Torso of a robot speaker, 100,000 a year. It carries the head and holds the cell. Datum: desk centre, z up, face to −y, mm.

Below: a base with a 60.8×49.4 oval rim at z 8.5, lip 1.35 inside it, only in front of y 2.5; 2 mm screws rise through a board, top z 8.5, at (±13, −11) and (0, 5.2). Above: the head's 1.8 floor, z 42.3 to 44.1, closes round the neck in two halves and must not turn; 120 N in a drop. The head is an air box. Wires with a 6.6 plug pass at (0, −10) through a 9.5×3 foam grommet.

Cell: 42×25×8, upright, centre (0, −3.6, 27.3), from below, 2 mm pad behind; a 6 mm foam block on the board's chips holds it up. Arms: 6×2 tongues at z 29.5, screwed upward at x ±25.3; 3.2 pegs at z 21.1.

Openings at the rim, degrees from +y toward +x: USB-A 0 (14.5×6.4), lamp 15, card 45 (11×1), USB-C −25 (8.9×3.2), slider −60. Microphone in front.

The torso has to bulge like a figure and still release from a mould. I mould it in ABS over a core drawn from below. The room narrows upward, from 58.4 mm wide at the rim to 48.4 mm under the neck. The outside swells to about 64 mm, so the flanks reach almost 3 mm thick while the rim is 1.2 mm. Two splits form the barrel and two slides the arm holes.

The neck is an oval, 43 × 33 mm, so the head cannot turn. Its flange laps the head's floor by about 2 mm all round, and eight crush ribs, 0.1 mm tight, take up the play.

The openings are notches from the rim upward, which the core and splits can form. Ribs of 1.2 mm make a cell pocket open at the bottom, with a gap in front for the wires. Three posts take the base screws. A cup in the neck deck squeezes the grommet from 9.5 to 8 mm. The front has a sunk oval chest panel.

The part in CadQuery (millimetres):

```python
"""Body."""

import math
import cadquery as cq

WALL = 1.8
DRAFT = 0.6
SLOPE = math.tan(math.radians(DRAFT))
PLAY = 0.15  # mouldings stray by 0.1
BOSS_D = 4.6
PILOT_D = 1.6
RIB = 1.2
LEAD = 0.4  # chamfer on what goes in first
CRUSH, CRUSH_W = 0.1, 0.6  # by which a crush rib is tight, and its width
SQUEEZE = 0.3
NECK_Z, SEAM_Z, OVAL_FULL = 42.3, 8.5, 0.6
SEAM_A, SEAM_B, RIM, SHOULDER_R = 30.4, 24.7, 1.2, 1
BODY_ROWS = [(SEAM_Z, SEAM_A, SEAM_B), (16, 31.7, 25.2), (25, 31.6, 24.5), (34, 29.5, 22.6), (NECK_Z, 25, 19.6)]
SPIGOT, FLANGE, NECK_T = (21.5, 16.5), (23.6, 18.6), 2.2  # the neck is thick enough to feed the flanks
BODY_ROOM = [(SEAM_Z, SEAM_A - RIM, SEAM_B - RIM), (16, 29.1, 23), (25, 28.8, 22.1), (33, 27.6, 20.6), (NECK_Z - NECK_T, 24.2, 18.4)]
FLANGE_Z = NECK_Z + WALL  # it lies on the head's floor all round
DECK_Z = FLANGE_Z + NECK_T
NECK_RIBS = [(7, 16), (17, 11)]  # where the crush ribs of one quarter meet the spigot
NECK_HOLE, NECK_HOLE_D = (0, -10), 7.2  # the plugs pass it end on
CHEST_Z, CHEST_W, CHEST_H, CHEST_SUNK, CHEST_LINE, CHEST_LINE_DEEP = 26, 28.5, 24.5, 0.4, 0.5, 0.7
PINHOLE_D = 1
POSTS = [(-13, -11), (13, -11), (0, 5.2)]
SHOULDER = (30.4, 0, 33)
ARM_L = 12.7
ARM_SPLAY = 20
HAND = (SHOULDER[0] + ARM_L * math.sin(math.radians(ARM_SPLAY)), 0, SHOULDER[2] - ARM_L * math.cos(math.radians(ARM_SPLAY)))
TONGUE_Z = 29.5
TONGUE_W = 6
TONGUE_T = 2
ARM_SCREW_X = 25.3
ARM_PEG_D = 3.2
USB_A = dict(angle=0, w=15.1, h=6.7, back=0.4)  # USB 2.0 type A: plug 12 x 4.5, shell 13.1 x 5.7, lips 14.5 x 7.1
USB_C = dict(angle=-25, w=9.4, h=3.7, back=0.95)  # USB type C: shell 8.94 x 3.26
CARD = dict(angle=45, w=11.6, h=1.8, back=3.7)  # microSD: card 15 x 11 x 1
POWER = dict(angle=-60, w=5, h=3.5, back=4.6)  # slide switch
LAMP = dict(angle=15, w=1.4, h=1.2, back=3.6)  # charge light
CARD_GUIDES, CARD_ROOF = (-4.2, 4.2), 1.3  # ribs that lead the card down to the socket's mouth
PLUG_FLAT, PLUG_FLAT_W, PLUG_FLAT_H = 0.7, 14, 5.2  # lets the USB-C plug's grip come home, and a nail reach the card
NAIL_W, NAIL_H = 6, 4.2  # notch over the card
CELL_L = 42
CELL_W = 25
CELL_T = 8
CELL_Y = -3.6
CELL_Z = 27.3
PAD_T = 2
PAD_Z = 31
BAY_W, BAY_Z, BAY_GATE, BAY_END = 24, 23.5, 18, 4.2  # rear wall, lower edge, way for the wires, end stops
BAY_FRONT = CELL_Y - CELL_T / 2 - SLOPE * (CELL_Z + CELL_W / 2 - BAY_Z)
BAY_Y = CELL_Y + CELL_T / 2 + PAD_T * (1 - SQUEEZE) + SLOPE * (PAD_Z - BAY_Z)
SEAL_T = 3
SEAL_SEAT_D = 8
SEAL_Z = DECK_Z - SEAL_T - 0.6
FAR = 150


def quarter(a, b, full):
    return [(0, b), (full * a, b), (a, full * b), (a, 0)]


def roof(z, rise, other):
    """All between the level 'other' and a face at z that rises (1) or falls (-1) by the draft away from y = 0."""
    edge = z + rise * SLOPE * FAR / 2
    corners = [(-FAR / 2, edge), (0, z), (FAR / 2, edge), (FAR / 2, other), (-FAR / 2, other)]
    return cq.Workplane("YZ").polyline(corners).close().extrude(FAR / 2, both=True)


def oval(z, a, b, grow=0.0):
    a, b = a + grow, b + grow
    turn = [quarter(a, b, OVAL_FULL), quarter(a, -b, OVAL_FULL)[::-1], quarter(-a, -b, OVAL_FULL), quarter(-a, b, OVAL_FULL)[::-1]]
    return cq.Wire.assembleEdges([cq.Edge.makeBezier([cq.Vector(x, y, z) for x, y in points]) for points in turn])


def barrel(rows, grow=0.0):
    return cq.Solid.makeLoft([oval(*row, grow) for row in rows])


def oval_plate(z0, z1, a, b, grow=0.0):
    return cq.Solid.extrudeLinear(oval(z0, a, b, grow), [], cq.Vector(0, 0, z1 - z0))


def boss(tip, d, length, slope=SLOPE):
    """A boss or a cored hole: d across at its tip, widening by the draft upward."""
    return cq.Solid.makeCone(d / 2, d / 2 + slope * length, length, cq.Vector(*tip), cq.Vector(0, 0, 1))


def pilot(mouth, depth, d=PILOT_D):
    """A cored hole for a tapping screw."""
    return boss(mouth, d, depth, -SLOPE)


def rod(start, way, d, length):
    return cq.Solid.makeCylinder(d / 2, length, cq.Vector(*start), cq.Vector(*way))


def rib(tip, w, h, length):
    """A rib: w along x by h along y at its tip, widening by the draft upward."""
    more = 2 * SLOPE * length
    return (
        cq.Workplane("XY", origin=tip)
        .rect(w, h)
        .workplane(offset=length)
        .rect(w + more, h + more)
        .loft(ruled=True)
    )


def port(socket):
    """The place on the base seam that looks out at the socket's angle; its own +y points outward."""
    angle = math.radians(socket["angle"])
    out = cq.Vector(math.sin(angle), math.cos(angle), 0)
    seam = max((edge.positionAt(k / 400) for edge in oval(SEAM_Z, SEAM_A, SEAM_B).Edges() for k in range(400)), key=out.dot)
    return cq.Location(seam, cq.Vector(0, 0, 1), -socket["angle"])


def port_notch(socket, w, inner, h):
    """A notch from the base seam up to h, w wide at its end, from 'inner' out through the wall."""
    more = 2 * SLOPE * h
    notch = (
        cq.Workplane("XY", origin=(0, (inner + 3) / 2, 0))
        .rect(w + more, 3 - inner + more)
        .extrude(h, taper=DRAFT)
    )
    return notch.val().moved(port(socket))


def rim_notches():
    """The ports, the flats for charging plug and card, the nail notch and the pinhole's upper half: all open toward the base."""
    ports = [port_notch(socket, socket["w"], -2.2 if socket is CARD else -4, socket["h"]) for socket in (USB_A, USB_C, CARD, POWER, LAMP)]
    flats = [port_notch(socket, PLUG_FLAT_W, -PLUG_FLAT, PLUG_FLAT_H) for socket in (USB_C, CARD)]
    nail = port_notch(CARD, NAIL_W, -4, NAIL_H)
    return [*ports, *flats, nail, rod((0, 3 - SEAM_B, SEAM_Z), (0, -1, 0), PINHOLE_D, 5)]


def arm_holes(hand):
    """The slot for an arm's tongue and the hole for its peg."""
    w, h, inner = TONGUE_W + 0.4, TONGUE_T + 0.4, SEAM_A - 3.5
    slot = cq.Workplane("YZ", origin=(hand * inner, 0, TONGUE_Z)).rect(w, h).extrude(hand * 10)
    return [slot, rod((hand * inner, 0, HAND[2]), (hand, 0, 0), ARM_PEG_D + 2 * PLAY, 10)]


def cell_bay():
    """The cell's pocket: a rear wall, two front guides with a way for the wires between them, and a stop at either end."""
    high, end, reach = DECK_Z - BAY_Z, CELL_L / 2 + 0.5, SEAM_A - 1 - BAY_GATE / 2
    walls = [rib((0, BAY_Y + RIB / 2, BAY_Z), BAY_W, RIB, high)]
    for hand in (-1, 1):
        walls.append(rib((hand * (BAY_GATE + reach) / 2, BAY_FRONT - RIB / 2, BAY_Z), reach, RIB, high))
        walls.append(rib((hand * (end + RIB / 2), BAY_FRONT + (BAY_END - RIB) / 2, BAY_Z + 1), RIB, BAY_END + RIB / 2, high))
    return [wall.faces("<Z").edges().chamfer(LEAD) for wall in walls]


def neck_ribs():
    """Eight crush ribs with ramps. They press the head's floor up against the flange, and bear on its edge all round the oval."""
    ribs = []
    for x, y in NECK_RIBS:
        ramp = barrel([(z, *(half + out for half in SPIGOT)) for z, out in ((NECK_Z - 0.4, 2.5), (NECK_Z + SLOPE * y + CRUSH, 1.3))])
        slices = cq.Workplane("XY", origin=(0, 0, NECK_Z)).pushPoints([(-x, 0), (x, 0)]).box(CRUSH_W, FAR, 10)
        ribs.append(
            cq.Workplane(obj=ramp)
            .union(oval_plate(NECK_Z, FLANGE_Z + 1, *SPIGOT, PLAY + CRUSH))
            .intersect(slices)
        )
    return ribs


def card_guide(x):
    """A rib on the wall beside the nail notch: its sloping foot roofs the way from the slot to the socket."""
    mouth, wall, high = 0.1 - CARD["back"], -RIM, 30
    slope = cq.Plane((x, mouth, CARD_ROOF), (1, 0, 0), (0, CARD_ROOF - CARD["h"] - 0.2, wall - mouth))
    guide = rib((x, (mouth + wall) / 2 + SLOPE * 2, CARD_ROOF), 1, wall - mouth, high)
    guide = guide.cut(cq.Workplane(slope).rect(10, 10).extrude(-5))
    return guide.val().moved(port(CARD))


def chest_plug(inset):
    return (
        cq.Workplane("XZ", origin=(0, 0, CHEST_Z))
        .ellipse(CHEST_W / 2 - inset, CHEST_H / 2 - inset)
        .extrude(30)
    )


room = cq.Workplane(obj=barrel(BODY_ROOM)).union(
    barrel([(NECK_Z - NECK_T, *SPIGOT), (FLANGE_Z, *(half - 0.15 for half in SPIGOT))], -NECK_T)
)
for x, y in POSTS:
    room = room.cut(boss((x, y, SEAM_Z), BOSS_D + 0.1, DECK_Z - SEAM_Z))
room = room.cut(boss((*NECK_HOLE, SEAL_Z - RIB), SEAL_SEAT_D + 2 * RIB, DECK_Z - SEAL_Z))  # a cup for the neck seal
for wall in [*cell_bay(), *(card_guide(x) for x in CARD_GUIDES)]:
    room = room.cut(wall)
for hand in (-1, 1):  # bosses for the arms, tied to the wall
    room = room.cut(boss((hand * ARM_SCREW_X, 0, TONGUE_Z + TONGUE_T / 2), BOSS_D, 12))
    room = room.cut(rib((hand * (ARM_SCREW_X + 2.5), 0, TONGUE_Z + TONGUE_T / 2), 5, BOSS_D - 0.6, 12))

# a sunk panel with a line round it
chest = (
    chest_plug(0)
    .cut(barrel(BODY_ROWS, -CHEST_LINE_DEEP))
    .cut(chest_plug(CHEST_LINE).intersect(barrel(BODY_ROWS, -CHEST_SUNK)))
)

flange = (
    cq.Workplane(obj=barrel([(FLANGE_Z, *(half - LEAD for half in FLANGE)), (FLANGE_Z + 1.5 * LEAD, *FLANGE)]))
    .union(oval_plate(FLANGE_Z + 1.5 * LEAD, DECK_Z, *FLANGE))
    .cut(roof(FLANGE_Z, 1, 0))
)

body = (
    cq.Workplane(obj=barrel(BODY_ROWS))
    .faces(">Z")
    .edges()
    .fillet(SHOULDER_R)
    .cut(roof(NECK_Z - PLAY / 3, -1, FAR))
    .cut(chest)
    .union(oval_plate(NECK_Z - 1, DECK_Z, *SPIGOT))  # the neck: oval, so that the head cannot turn
    .union(flange)
)
for ribs in neck_ribs():
    body = body.union(ribs)
body = (
    body.cut(room)
    .cut(rod((*NECK_HOLE, SEAL_Z), (0, 0, -1), NECK_HOLE_D, RIB))
    .cut(boss((*NECK_HOLE, SEAL_Z), SEAL_SEAT_D, DECK_Z - SEAL_Z))
    .cut(boss((*NECK_HOLE, DECK_Z - 2 * 0.6), SEAL_SEAT_D - 2 * 0.6, 2 * 0.6, 1))  # the chamfer at the mouth
)
for x, y in POSTS:  # the posts are cored from above, down to their pilot holes
    body = body.cut(boss((x, y, SEAM_Z + 7), 2.6, DECK_Z - SEAM_Z)).cut(pilot((x, y, SEAM_Z), 8))
for hand in (-1, 1):
    for hole in [*arm_holes(hand), pilot((hand * ARM_SCREW_X, 0, TONGUE_Z + TONGUE_T / 2), 7)]:
        body = body.cut(hole)
for notch in rim_notches():
    body = body.cut(notch)

result = body
```
